Upper case section of a small servo, which it carries on its tray. In mm; x from the case's centre, z from its closed underside.
- Lower section: 37×18, joint at z 18.8, locating lip 34.82×15.82, 0.8 high
- Four 1.7 screws from below at (±16.3, ±6.8), ending at z 22.9, hold here
- Tray opening 40.5×19; four rubber grommets at (±22.6, ±4.3), waist 4.2×2.2, centred at z 21.9, pushed in by hand; each carries 30 N
- Ball bearing 10×2.5, x 8.6, lower face z 28.3, 76 N sideways; 6 mm shaft passes up
- Gear pins 1.2, x −1.4 and −9.4, tops z 29.25
- Gears: 15.3 across at x 8.6 to z 25.25; 13.2 at x −1.4 to z 28.05, top recessed 4.0×0.7; at x −9.4, 13.4 to z 21.05, 8.0 to z 25.25, 4.3 to z 28.05
- Output gear's rib, radius 6.9, 26° wide, z 25.25–27.95, must stop 90° either side of +x: 44 N
- Arm sweeps above z 32
- Label 7.0×11.2 (x by y), 0.1 thick, glued into the top at x −3.9
- 60,000 yearly

The cover is moulded in PA6-GF30 and parts at the lugs' top face, so it needs no slides. A ridge at z 30 clears the tall gears.

The bearing pocket is 9.96 mm, a 0.04 mm press, and opens downward. The bearing is pushed up to a 0.8 mm shoulder before assembly. Two 3 mm bosses take the pin ends and leave the gears 0.1 mm of end play; the one at x −1.4 dips into its gear's recess.

Two posts, starting 103° from +x, meet the 26° rib after 90° of travel. They are cored to avoid thick sections.

The lugs are 2.2 mm thick, each with a gusset between its grommets. The seats open outward through a 3.2 mm mouth, so a 4.2 mm waist snaps in sideways. A skirt under each lug brings the body to 39.7 mm, which passes the tray. The screws reach 4.1 mm into 1.35 mm pilots.

The part in CadQuery (millimetres):

```python
"""Top cover."""

import math
import cadquery as cq

CASE_L, CASE_W, CORNER_R = 37, 18, 0.6
WALL, DRAFT, DEEP_DRAFT = 1.0, 1.0, 0.6
DECK = 18.8
SHELF = 27
RIDGE = 30
SEAM_BREAK, EDGE_R, LEAD_IN = 0.12, 0.3, 0.3
LEDGE, STEP_L, STEP_TOP = 0.2, 13, 25.6
SLOPE_FOOT, SLOPE_TOP, SLOPE_BLEND, FLANK, NOSE_R = -14.3, -11.9, 1.5, 0.8, 8.9
BOSS_D, BOSS_TOP = 13, 31.6
LABEL_X, LABEL_L, LABEL_W, LABEL_T, LABEL_R = -3.9, 7.0, 11.2, 0.1, 0.5
GROOVE_XS, GROOVE_W, GROOVE_DEPTH = (-10.7, -9.5, -8.3, 0.4, 1.6), 0.5, 0.15
DECK_FLOOR = 18.3  # the deck is sunk inside its lips
INSIDE_R = 0.25
CLEAR = 0.2
LUG_END, LUG_TOP, LUG_T, LUG_R = 24.5, 23, 2.2, 0.8
GUSSET_T, GUSSET_ROOT, GUSSET_TIP = 1.1, 1.9, 0.6
SKIRT_X, SKIRT_T, SKIRT_FOOT = 19.3, 1.1, 12.9
MOUNT_X, MOUNT_Y, SEAT_D, SEAT_MOUTH = 22.6, 4.3, 4.2, 3.2
SCREW_X = 16.3
SCREW_Y = 6.8
SCREW_PILOT = 1.35
PILLAR_R = 1.7
PILOT_TOP = 25.8
FACES = (0.8, 1.3, 2.4, 3.8)  # of the wheels, all of it in mesh
PIN_CENTRES = 8
OUTPUT_CENTRES = 10
OUTPUT_X = 8.6
CENTRE_X = OUTPUT_X - OUTPUT_CENTRES
END_X = CENTRE_X - PIN_CENTRES
END_PLAY, GEAR_GAP = 0.1, 0.4  # at each thrust face, and between gears that pass over each other
SEAT_PLAY = 0.05  # under the first gear
GEAR1_Z = DECK_FLOOR + CLEAR + SEAT_PLAY  # the undersides of the teeth
GEAR2_Z = GEAR1_Z + FACES[0] + GEAR_GAP
GEAR3_Z = GEAR2_Z + FACES[1] + GEAR_GAP
GEAR3_WHEEL_Z = GEAR3_Z + FACES[3] + GEAR_GAP
GEARS_TOP = GEAR3_WHEEL_Z + FACES[2]
GEAR3_DISH = 0.7
PIN_D = 1.2
PIN_BOSS_D = 3.0
PIN_TOP = 29.25
SLIP = 0.02  # parts that slide on by hand and only locate
BEARING_OD = 10
BEARING_W = 2.5
BEARING_Z = 28.3
SHAFT_HOLE, SEAT_PRESS = 7.6, 0.04
TRAVEL = 90
STOP_ARC = 26
STOP_CORE_D = 1.1
SCREWS = [(sx * SCREW_X, sy * SCREW_Y) for sx in (-1, 1) for sy in (-1, 1)]
MOUNTS = [(sx * MOUNT_X, sy * MOUNT_Y) for sx in (-1, 1) for sy in (-1, 1)]
COVER_ROOM_L, COVER_ROOM_W = CASE_L - 2 * (LEDGE + WALL) + 0.3, CASE_W - 2 * (LEDGE + WALL) + 0.3
OUTPUT_TEETH_TOP = GEAR3_WHEEL_Z - GEAR_GAP


def polar(r, degrees):
    return r * math.cos(math.radians(degrees)), r * math.sin(math.radians(degrees))


def level(z, x=0):
    """A sketch plane at height z that extrudes upward."""
    return cq.Workplane("XY", origin=(x, 0, z))


def ceiling(z):
    """A sketch plane at height z that extrudes downward."""
    return cq.Workplane(cq.Plane((0, 0, z), (1, 0, 0), (0, 0, -1)))


def rounded(length, width, r, points=((0, 0),)):
    """A rectangle with round corners at each of the points."""
    return cq.Sketch().push(list(points)).rect(length, width).reset().vertices().fillet(r)


def rims_at(part, z, d):
    """The circular edges of diameter d at height z."""
    return part.edges("%CIRCLE").filter(lambda e: abs(e.Center().z - z) < 1e-4 and abs(e.radius() - d / 2) < 0.04)


def corner_blocks(r, grow):
    """Four blocks, each round a case screw with radius r and reaching out past its corner, all grown by grow."""
    centres = [(x + math.copysign(r, x), y + math.copysign(r, y)) for x, y in SCREWS]
    return rounded(4 * r + 2 * grow, 4 * r + 2 * grow, r + grow, centres)


def room(mouth, length, width, depth, r, angle):
    """The drafted inside of a case piece, from its mouth's height upward; it leaves a block of radius r round each screw."""
    far_z = mouth + depth
    blocks = (
        ceiling(far_z)
        .placeSketch(corner_blocks(r, depth * math.tan(math.radians(angle))))
        .extrude(depth, taper=angle)
    )
    solid = level(mouth).rect(length, width).extrude(depth, taper=angle).cut(blocks)

    def is_rounded(e):
        c = e.Center()
        at_wall = abs(c.x) > length / 2 - 0.2 or abs(c.y) > width / 2 - 0.2
        return abs(c.z - far_z) < 1e-4 or (e.BoundingBox().zlen > depth / 2 and at_wall)

    return solid.edges().filter(is_rounded).fillet(INSIDE_R)


def hood(block, inset):
    """The gear hood, cut from a block: shelves, slope, leaning flanks and round nose, all set in by inset."""
    shelf, ridge = SHELF - inset, RIDGE - inset
    flank_y = CASE_W / 2 - LEDGE - (SHELF - LUG_TOP) * math.tan(math.radians(DRAFT)) - 0.9 * inset
    slope = (
        cq.Workplane("XZ")
        .polyline([(-CASE_L, shelf), (SLOPE_FOOT + inset / 2, shelf), (SLOPE_TOP + inset / 2, ridge), (-CASE_L, ridge)])
        .close()
        .extrude(CASE_W, both=True)
        .edges("|Y").edges("<Z").edges(">X")
        .fillet(SLOPE_BLEND)
    )
    flank = (
        cq.Workplane("YZ")
        .polyline([(flank_y + FLANK, 2 * (shelf - EDGE_R) - ridge), (flank_y + FLANK, ridge), (flank_y - FLANK, ridge)])
        .close()
        .extrude(CASE_L, both=True)
    )
    nose = cq.Solid.makeCone(NOSE_R - inset, NOSE_R - inset - 0.1, ridge - shelf).moved(
        cq.Location((OUTPUT_X, 0, shelf), (0, 0, 1), 180)
    )
    front = (
        level(shelf, OUTPUT_X)
        .box(CASE_W, 2 * CASE_W, ridge - shelf, centered=(False, True, False))
        .cut(cq.Workplane(obj=nose))
    )
    return block.cut(slope).cut(flank).cut(flank.mirror("XZ")).cut(front)


block = (
    level(LUG_TOP)
    .placeSketch(rounded(CASE_L - 2 * LEDGE, CASE_W - 2 * LEDGE, CORNER_R))
    .extrude(RIDGE - LUG_TOP, taper=DRAFT)
)


def is_hollow(e):
    c = e.Center()
    return c.z < SHELF + WALL and e.Length() > CASE_W / 2 and abs(c.x) < CASE_L / 2 - WALL / 2


# Gear hood with the bearing's boss
cover = (
    hood(block, 0)
    .edges()
    .filter(lambda e: e.BoundingBox().zmin > SHELF - 0.01 and not is_hollow(e))
    .fillet(EDGE_R)
)
boss = cq.Solid.makeCone(BOSS_D / 2, BOSS_D / 2 - 0.1, BOSS_TOP - RIDGE, pnt=cq.Vector(OUTPUT_X, 0, RIDGE))
cover = cover.union(cq.Workplane(obj=boss)).faces(">Z").edges().fillet(EDGE_R)

# Band and lugs, drafted down from the parting at the lugs' top, and the step on each side
band = (
    ceiling(LUG_TOP)
    .placeSketch(rounded(CASE_L, CASE_W, CORNER_R))
    .extrude(LUG_TOP - DECK, taper=DRAFT)
    .faces("<Z").edges()
    .chamfer(SEAM_BREAK)
)
lugs = ceiling(LUG_TOP).placeSketch(rounded(2 * LUG_END, CASE_W, LUG_R)).extrude(LUG_T, taper=DRAFT)
step = level(LUG_TOP).rect(STEP_L, CASE_W).extrude(STEP_TOP - LUG_TOP, taper=DRAFT)
cover = cover.union(band).union(lugs).union(step)

# A gusset over each lug and a skirt under it
gusset = (
    cq.Workplane("XZ")
    .polyline([
        (CASE_L / 2 - WALL, LUG_TOP),
        (LUG_END, LUG_TOP),
        (LUG_END, LUG_TOP + GUSSET_TIP),
        (CASE_L / 2 - WALL, LUG_TOP + GUSSET_ROOT),
    ])
    .close()
    .extrude(GUSSET_T / 2, both=True)
)
cover = cover.union(gusset).union(gusset.mirror("YZ"))
for side in (-1, 1):
    skirt = (
        ceiling(LUG_TOP - LUG_T)
        .center(side * SKIRT_X, 0)
        .rect(SKIRT_T, CASE_W - 2 * SEAM_BREAK)
        .extrude(LUG_TOP - LUG_T - SKIRT_FOOT, taper=DEEP_DRAFT)
    )
    web = (
        ceiling(LUG_TOP - LUG_T)
        .center(side * CASE_L / 2, 0)
        .rect(WALL, CASE_W - 2 * CORNER_R)
        .extrude(LUG_TOP - LUG_T - DECK - SEAM_BREAK)
    )
    cover = cover.union(skirt).union(web)

# Open seats for the grommets
seats = level(LUG_TOP - LUG_T).pushPoints(MOUNTS).circle(SEAT_D / 2).extrude(LUG_T)
mouths = (
    level(LUG_TOP - LUG_T)
    .pushPoints([(math.copysign(LUG_END, x), y) for x, y in MOUNTS])
    .rect(SEAT_MOUTH, SEAT_MOUTH)
    .extrude(LUG_T)
)
cover = cover.cut(seats).cut(mouths)

# Label recess and grooves
label = (
    ceiling(RIDGE)
    .center(LABEL_X, 0)
    .rect(LABEL_L + 0.2, LABEL_W + 0.2)
    .extrude(LABEL_T)
    .edges("|Z")
    .fillet(LABEL_R)
)
grooves = (
    ceiling(RIDGE)
    .pushPoints([(x, 0) for x in GROOVE_XS])
    .rect(GROOVE_W, LABEL_W + 0.2)
    .extrude(GROOVE_DEPTH)
)
cover = cover.cut(label).cut(grooves)

# Gear room, screw pillars, bearing pocket, pin sockets and the two stops
cover = cover.cut(hood(room(DECK, COVER_ROOM_L, COVER_ROOM_W, RIDGE - WALL - DECK, PILLAR_R, DEEP_DRAFT), WALL))
bearing = level(BEARING_Z, OUTPUT_X)
cover = (
    cover
    .union(bearing.circle(BEARING_OD / 2 + WALL).extrude(RIDGE - BEARING_Z))
    .cut(level(BEARING_Z, OUTPUT_X).circle((BEARING_OD - SEAT_PRESS) / 2).extrude(BEARING_W))
    .cut(level(BEARING_Z, OUTPUT_X).circle(SHAFT_HOLE / 2).extrude(BOSS_TOP - BEARING_Z))
)
cover = rims_at(cover, BEARING_Z, BEARING_OD).chamfer(LEAD_IN)

stop_in, stop_out = BEARING_OD / 2 + LEAD_IN, NOSE_R - WALL + 0.1
a0, a1 = TRAVEL + STOP_ARC / 2, TRAVEL + 3 * STOP_ARC / 2
stop = (
    level(OUTPUT_TEETH_TOP + LEAD_IN, OUTPUT_X)
    .moveTo(*polar(stop_in, a0))
    .threePointArc(polar(stop_in, (a0 + a1) / 2), polar(stop_in, a1))
    .lineTo(*polar(stop_out, a1))
    .threePointArc(polar(stop_out, (a0 + a1) / 2), polar(stop_out, a0))
    .close()
    .moveTo(*polar((stop_in + stop_out) / 2, TRAVEL + STOP_ARC))
    .circle(STOP_CORE_D / 2)
    .extrude(RIDGE - WALL - OUTPUT_TEETH_TOP - LEAD_IN)
)
cover = cover.union(stop).union(stop.mirror("XZ"))

for x, z in ((CENTRE_X, GEARS_TOP - GEAR3_DISH + END_PLAY), (END_X, GEARS_TOP + END_PLAY)):
    cover = (
        cover
        .union(level(z, x).circle(PIN_BOSS_D / 2).extrude(RIDGE - WALL - z))
        .cut(level(z, x).circle((PIN_D + SLIP) / 2).extrude(PIN_TOP + END_PLAY - z))
    )
    cover = rims_at(cover, z, PIN_D).chamfer(LEAD_IN * 2 / 3)

cover = cover.cut(level(DECK).pushPoints(SCREWS).circle(SCREW_PILOT / 2).extrude(PILOT_TOP - DECK))
cover = rims_at(cover, DECK, SCREW_PILOT).chamfer(LEAD_IN * 2 / 3)

result = cover
```
